- Holds the top of a drone's upright tail strut and passes its landing load into a plywood bulkhead.
- Datum: the bulkhead's flat rear face and the strut's top end.
- Strut: carbon tube 16 mm outside, 10 mm inside, vertical, its axis 13.5 mm behind the face.
- The bulkhead is 5 mm thick. It has two 3.4 mm holes 14 mm either side of the strut's plane and 4 mm below its top end, reached from the front.
- Room: 15 mm above the strut's end and 145 mm below it, where the pod's belly begins.
- Load: 2.1 kN upward on a hard landing, with some side and drag load, all at the foot's sole 484 mm below the strut's top end.
- 60 a year.

The strut pushes up, so its end needs a solid stop. A 6 mm roof over the bore takes 2.1 kN on the tube's end face, 82 mm² between its 0.5 mm chamfers, which is 26 MPa and within PA12. The 16.3 mm bore leaves 0.15 mm all round for epoxy and grips the strut over 138 mm. The foot's sole lies 346 mm below the bore's mouth, so a drag or side load there presses on the mouth with 3.5 times its size and on the strut's top end with 2.5 times. Each 100 N of drag also pulls at the glue under the plate's lower end with about 0.3 MPa.

The load acts 13.5 mm off the bulkhead. A back plate 42 mm wide and as long as the bore spreads it over about 5,800 mm² of glue: 0.36 MPa in shear. Below the head the part is only this 3 mm plate, a spine 14 mm wide and a 2.35 mm sleeve round the tube. The head itself is a 56 mm high block, chamfered 12 mm at its rear corners.

Two pilot holes of 2.3 mm take tapping screws, which hold the socket while the glue cures. Printing makes block, sleeve and plate in one piece without a mould.

CAD program (build123d, mm):

```python
"""Strut socket, drawn where it stands on the drone: x runs aft and z up from the ground.
The bulkhead's rear face is at x = 1612.5, and the strut's top end at z = 484."""

from collections import namedtuple
from functools import cache
from build123d import *

BOND = 0.15  # epoxy bond line
TAIL_FOOT = (50, 60)
SHOE_FLOOR = 12
PLY = 5
TAIL_X = 1610
STRUT_X, STRUT_GRIP, STRUT_SCREWS = 1626, 138, ((-14, 480), (14, 480))
PILOT = 2.3
Tube = namedtuple("Tube", "d bore start end")
TAIL_STRUT = Tube(16, 10, TAIL_FOOT[1] + SHOE_FLOOR, 484)
UP, DOWN = (Align.CENTER, Align.CENTER, Align.MIN), (Align.CENTER, Align.CENTER, Align.MAX)
ALONG_X = Plane.YZ.location


@cache
def make_strut_socket():
    with BuildPart() as socket:
        with Locations((TAIL_X + PLY / 2, 0, TAIL_STRUT.end + 6)):
            Box(26, 42, 56, align=(Align.MIN, Align.CENTER, Align.MAX))
        chamfer(socket.edges().filter_by(Axis.Z).group_by(Axis.X)[-1], 12)
        with Locations((TAIL_X + PLY / 2, 0, TAIL_STRUT.end)):
            Box(3, 42, STRUT_GRIP, align=(Align.MIN, Align.CENTER, Align.MAX))
            Box(10, 14, STRUT_GRIP, align=(Align.MIN, Align.CENTER, Align.MAX))
        with Locations((STRUT_X, 0, TAIL_STRUT.end)):
            Cylinder(TAIL_STRUT.d / 2 + 2.5, STRUT_GRIP, align=DOWN)
            Cylinder(TAIL_STRUT.d / 2 + BOND, STRUT_GRIP, align=DOWN, mode=Mode.SUBTRACT)
        with Locations(*[Pos(TAIL_X, y, z) * ALONG_X for y, z in STRUT_SCREWS]):
            Cylinder(PILOT / 2, 15, align=UP, mode=Mode.SUBTRACT)
    return socket.part


result = make_strut_socket()
```
